This wall separates the open well, in which a cassette platform sinks, from the elevator behind it. Hands reach into the well, so no gap may admit a finger.

Heights z are from the bench; x runs forward from the lift rods, y sideways from the middle.

- Base plate: top at z = 33. Screw holes for M3 at x = 23, y = 0, ±45, ±71.5; 3 mm dowels at y = ±33.
- Head plate: underside at z = 220, M2.5 screws at x = 21.5, y = 0, ±45. A jam pulls it forward with 150 N.
- Two arms, 4 mm thick at y = ±63, pass through the wall. Their tops travel from z = 204 down by 130 mm. A 3.8 mm sensor cable lies on each top and passes through with it. The wall goes on after them, from above.
- Platform's rear edge: x = 28. Its sides: y = ±101.5. Its corners are cut off by 10 mm at 45°. Its underside: 14 mm above the arms' tops. A notch in its front edge begins at x = 185. Lift block's front: x = 13. Side walls: y = ±103.5.
- Cover lip: x = 25.3 to 26.5, above z = 218, and above 205 beyond y = ±76.
- Cables and a tube pass at y = ±85.5, z = 51. Grease access: z = 139.5, y = -12 and 36.

200 a year.

One plate, 200 x 187 x 8 mm, forms the whole wall. It is milled from 6061 and black anodised.

The arms need slots open at the foot, so that the plate can be lowered over them. At 6 mm wide they leave 1 mm beside each arm, and a 12 mm fingertip dips in by only 0.8 mm. The rising platform could still push that tip against the slot's end, so a 25° ramp there lifts it out.

The 19 mm cable holes would admit a finger, but the platform always lies above them. Its underside sinks to 204 - 130 + 14 = 88 mm, and the holes end at 60.5 mm. It leaves 1 mm at this wall and 2 mm at each side. Its cut rear corners leave triangles with 13 mm legs over the holes, but these pass nothing thicker than 2 x 13 - 18.4 = 7.6 mm. Its front notch is 158 mm away.

The slots split the plate into three legs, and each is screwed to the base.

The face stands 1 mm behind the platform. A rebate 2.5 mm deep takes the cover's lip, which then lies 0.5 mm behind the face, where the platform cannot catch it. The rebate leaves 5.5 mm at the top, so the head plate's threads sit 1.5 mm behind the plate's middle.

The weakest section lies at the two 19 mm cable holes. Even standing alone, the plate sees 150 x 169/1600 = 16 MPa there. Two M3 screws plug the grease holes.

CAD program (CadQuery, mm):

```python
"""Tower upright. The whole back wall of the well; it is lowered over the cheeks, which are the lift's two arms.

x = 0 is the middle of the plate's thickness, 23 in front of the lift rods; z = 0 is the bench.
UPRIGHT_X and HEAD_SCREW_X count from the machine's origin, 285 in front of the lift rods.
"""

import math
import cadquery as cq

RIGHT = (0, 1, 0)
SIDES = (1, -1)
M2_5 = 2.5
M3 = 3
BLIND, SHALLOW = {2.5: 9, 3: 9, 4: 11}, 7  # depths of blind holes
LEAD_IN = 0.5
DOWEL_D = 3
DOWEL_SLIP = DOWEL_D + 0.02
WIDTH = 215
HALF = WIDTH / 2
Z_BASE = 25
BASE_T = 8
Z_TOP = 227
Z_FLOOR = Z_BASE + BASE_T
Z_LIP = 205
LIP_BAY, LIP_BAY_R, LIP_SEAM = (76, 218), (6, 2), 0.5  # y, z: the tower's upright stands in a bay of the cover's lip
WELL_HOLE_D = 19
WELL_HOLE_Y = 85.5
Z_WELL_HOLE = 51
BLOCK_HALF = 60
CHEEK_T = 6
CHEEK_Y = BLOCK_HALF + CHEEK_T / 2
Z_HEAD = 220
UPRIGHT_X, UPRIGHT_T, UPRIGHT_HALF, LIP_REBATE = -262, 8, 100, 2.5  # its face stands 0.5 before the cover's lip, so that the rising platform meets no edge
UPRIGHT_SCREWS_Y, UPRIGHT_DOWELS_Y, HEAD_SCREW_X = (71.5, 45, 0, -45, -71.5), (33, -33), -263.5
WAY_W, Z_WAY, RAMP_TOP, RAMP_ANGLE = 6, 210, 217, 25  # the cheeks' slots are too narrow for a finger, and end in a ramp that lifts its tip out
GREASE_PLUGS = [(-12, 139.5), (36, 139.5)]  # y, z: holes through which screw and rod are greased

HEAD_SCREWS = [(HEAD_SCREW_X - UPRIGHT_X, y) for y in UPRIGHT_SCREWS_Y[1:-1]]


def lip_rebate(x0, x1, beyond, seam=0):
    """What lies between the height `beyond` and a line that runs `seam` under the edge of the tower cover's lip."""
    (y, z), (outer, inner) = LIP_BAY, LIP_BAY_R
    half = [(y - seam, z - seam), (y - seam, Z_LIP - seam), (HALF, Z_LIP - seam), (HALF, beyond)]
    rebate = (
        cq.Workplane("YZ", origin=(x0, 0, 0))
        .polyline(half + [(-u, v) for u, v in half[::-1]])
        .close()
        .extrude(x1 - x0)
    )
    for height, radius in ((z - seam, inner - seam), (Z_LIP - seam, outer + seam)):
        rebate = (
            rebate.edges("|X")
            .filter(lambda e: abs(e.Center().y) < UPRIGHT_HALF and abs(e.Center().z - height) < 0.01)
            .fillet(radius)
        )
    return rebate


face = UPRIGHT_T / 2
along, inward = math.cos(math.radians(RAMP_ANGLE)), math.sin(math.radians(RAMP_ANGLE))
front = cq.Workplane("YZ", origin=(face, 0, 0))
floor = cq.Workplane("XY", origin=(0, 0, Z_FLOOR))
head = cq.Workplane("XY", origin=(0, 0, Z_HEAD))

ways = (
    cq.Workplane("YZ")
    .pushPoints([(s * CHEEK_Y, Z_WAY / 2) for s in SIDES])
    .slot2D(Z_WAY, WAY_W, 90)
    .extrude(face, both=True)
)
ramps = (
    cq.Workplane(cq.Plane(origin=(face, 0, RAMP_TOP), xDir=RIGHT, normal=(-inward, 0, -along)))
    .pushPoints([(s * CHEEK_Y, UPRIGHT_T) for s in SIDES])
    .slot2D(2 * UPRIGHT_T, WAY_W, 90)
    .extrude(UPRIGHT_T / inward)
)

upright = (
    floor.box(UPRIGHT_T, 2 * UPRIGHT_HALF, Z_HEAD - Z_FLOOR, centered=(True, True, False))
    .cut(lip_rebate(face - LIP_REBATE, face, Z_TOP, LIP_SEAM))
    .cut(ways)
    .cut(ramps)
    # for the looms and the inlet tube
    .copyWorkplane(front)
    .pushPoints([(s * WELL_HOLE_Y, Z_WELL_HOLE) for s in SIDES])
    .hole(WELL_HOLE_D)
    .edges(cq.selectors.RadiusNthSelector(-1))
    .chamfer(LEAD_IN)
    # screws and dowels
    .copyWorkplane(floor)
    .pushPoints([(0, y) for y in UPRIGHT_SCREWS_Y])
    .circle(M3 / 2)
    .cutBlind(BLIND[3])
    .copyWorkplane(floor)
    .pushPoints([(0, y) for y in UPRIGHT_DOWELS_Y])
    .circle(DOWEL_SLIP / 2)
    .cutBlind(SHALLOW)
    .copyWorkplane(head)
    .pushPoints(HEAD_SCREWS)
    .hole(M2_5, BLIND[2.5])
    # tapped holes for ISO 10642 screws
    .copyWorkplane(front)
    .pushPoints(GREASE_PLUGS)
    .cskHole(M3, 2 * 1.12 * M3, 90)
)

result = upright
```
